Design the edge strip for the top and bottom of a refrigerator door's rear face. It joins the outer skin to the inner panel and holds the magnetic gasket. Room air is at 30 °C, and the cabinet inside is at 2 °C.

Measure inward from the door's edge, and in depth from its rear face. The skin's 0.6 mm flange ends flush with that face. The 0.6 mm steel panel starts 36 mm in and lies 1.5 mm deep. The gasket's dart is centred 25 mm in. It has a 2.8 mm neck, and a barb 5.4 mm wide between 1.5 and 5 mm deep.

Steel plates along the skin begin 7 mm deep, and a 24 mm tube in each lower corner begins 9 mm deep. Foam fills the rest. The strip meets upright ones at the corners of a frame 600 mm wide. The gasket pulls with up to 26 N per metre. Make 2,000 a year.

This strip bridges warm skin and cold panel, so it must not be metal. Extruded PVC keeps the two steels 35 mm apart. One constant section suits an extrusion, and walls of 1.5 mm throughout let it cool evenly.

- **Outer leg.** It lies inside the skin's flange and locates the strip. It ends 6 mm deep, 1 mm short of the steel plates.
- **Gasket channel.** A 3 mm slot takes the dart's 2.8 mm neck. The chamber behind is 7 mm wide, so the 5.4 mm barb can spread and catch 1.2 mm on each side. It is 5 mm deep, which leaves 1.5 mm beyond the dart's tip. Outside, the channel ends 8 mm deep, clear of the corner tubes by 1 mm.
- **Inner lip.** It reaches 48 mm in and laps the panel's edge by 12 mm, which hides the cut edge and keeps foam from creeping out.

The ends are mitred at 45 degrees, so the channel runs on round the corner.

CAD program (OpenSCAD, mm):

```openscad
// Short retainer.

$fn = 96;

THIN = 0.6;
WIDTH = 600;
RETAINER_SECTION = [
    [THIN, 0], [23.5, 0], [23.5, 1.5], [21.5, 1.5], [21.5, 6.5], [28.5, 6.5],
    [28.5, 1.5], [26.5, 1.5], [26.5, 0], [48, 0], [48, 1.5], [30, 1.5],
    [30, 8], [20, 8], [20, 1.5], [2.1, 1.5], [2.1, 6], [THIN, 6]
];

length = WIDTH;

intersection() {
    rotate([90, 0, 90])
        linear_extrude(height = length + 10, center = true)
            polygon(RETAINER_SECTION);

    linear_extrude(height = 100, center = true)
        polygon([[-length / 2 - 5, -5], [length / 2 + 5, -5], [0, length / 2]]);
}
```
